- The upright in the middle of a work platform's gate, 20 a year.
- The gate's top and bottom rails are 30 x 30 mm tube, with 910 mm between their facing sides. The bar stands midway along them, in the gate's plane.
- Four short rungs end on its two sides, 157 mm above and below its middle. Each is 30 mm square.
- Someone may fall against it: 1,000 N at its middle, square to the gate.
- The gate swings by hand and is shut by springs, so weight counts.
- It is gripped by hand, indoors.

The hard case is a person falling on the middle. Taken as a bar held only at its ends, it bends with 1,000 N x 910 mm / 4 = 228 N m. A 30 x 30 x 2 tube has 1.87 cm³, so the stress is 122 MPa, about half of S235's yield. The rungs take some of that load to the sides.

A solid bar would be stronger than needed and several times heavier, which the closing springs would have to swing. The flat sides of a square tube let the four rungs butt on with plain saw cuts; a round tube would need each one shaped to fit.

The bar is sawn square at 910 mm and welded between the two rails, which close its ends. One saw stop sets the length, and there is nothing else to machine.

The part in OpenSCAD (millimetres):

```openscad
// Gate bar, drawn lying along X about its middle; in the gate, X is upright.

$fn = 96;

bar = 30;
cage = [bar, bar, 2];   // width, height, wall
gate_h = 970;

length = gate_h - 2 * bar;
eps = 1;

module rounded_rectangle(w, h, r) {
    offset(r = r)
        square([w - 2 * r, h - 2 * r], center = true);
}

module tube(section, length) {
    w = section[0];
    h = section[1];
    wall = section[2];

    rotate([90, 0, 90])
        difference() {
            linear_extrude(height = length, center = true)
                rounded_rectangle(w, h, 1.5 * wall);
            linear_extrude(height = length + 2 * eps, center = true)
                rounded_rectangle(w - 2 * wall, h - 2 * wall, 0.5 * wall);
        }
}

tube(cage, length);
```
